In a three-coil demonstration motor, each coil stands on a seat that bridges two bearing plates and fixes the coil's distance from the magnet rotor. 3,000 a year, in full view.

Datum: the coil's axis and the seat's inner face, 17 mm from the shaft.
- Bearing plates: 33 mm apart, at least 3.8 thick, each with a slot 12.2 x 4.4 centred on the axis.
- Core: a 6 mm pole passes through; its 8 mm shoulder rests on the outer face, and the magnets pull it inward.
- Bobbin: 32 mm across, with a peg 3.6 across and 1.2 long, 10 mm from the axis, square to the shaft.
- Four posts on a 27 mm square, with M2 threads 5 deep; M2 x 8 screws from the rotor side.
- Sensor holders may be cemented to either edge, 16.5 mm from the axis.
- Load: 20 N on the coil.

The slots and the screws both point to 4 mm sheet: it enters a 4.4 mm slot at its thickest, and leaves 4 mm of each M2 screw for a 5 mm thread. Clear acrylic is laser cut, and the post holes are drilled in a jig.

The body is 32.8 x 33 mm, with 0.2 mm of play between the plates. The tabs are 12 mm wide and 3.7 long, and reach 3.6 into each plate with the seat centred, so they end below the plates' outer faces. Their corners are chamfered 1 mm, because several seats must find their slots as the motor is closed.

The weakest line runs through the pole hole and both peg holes, where 18.6 mm of width is left. There 20 N at mid-span gives 165 Nmm / 50 mm³ = 3.3 MPa. One peg hole would do, but with two the seat fits either way round.

The part in FreeCAD (millimetres):

```python
"""Coil seat."""

import FreeCAD as App
import Part
from FreeCAD import Vector

thin = 4
slot_play = 0.4
clear_m2 = 2.4
span = 33
cage_w = 33
cage_corner = 3
post_pitch = 27
seat_tab, seat_tab_l, seat_lead_in, seat_play = 12, 3.6, 1, 0.2
peg_d = 3.6
peg_r = 10
pole_d = 6


def plate(length, width):
    return Part.makeBox(length, width, thin, Vector(-length / 2, -width / 2, 0))


def upright_edges(shape):
    return [e for e in shape.Edges if e.BoundBox.ZLength > thin / 2]


def hole(d, x, y):
    return Part.makeCylinder(d / 2, thin + 2, Vector(x, y, -1))


tabs = plate(span + 2 * seat_tab_l, seat_tab)
tabs = tabs.makeChamfer(seat_lead_in, upright_edges(tabs))

seat = plate(span - seat_play, cage_w)
seat = seat.makeFillet(cage_corner, upright_edges(seat))
seat = seat.fuse(tabs).removeSplitter()

holes = [hole(pole_d + slot_play, 0, 0)]
holes += [hole(peg_d + slot_play, 0, y) for y in (peg_r, -peg_r)]
holes += [
    hole(clear_m2, x, y)
    for x in (-post_pitch / 2, post_pitch / 2)
    for y in (-post_pitch / 2, post_pitch / 2)
]
seat = seat.cut(holes)

result = seat
Part.show(result)
```
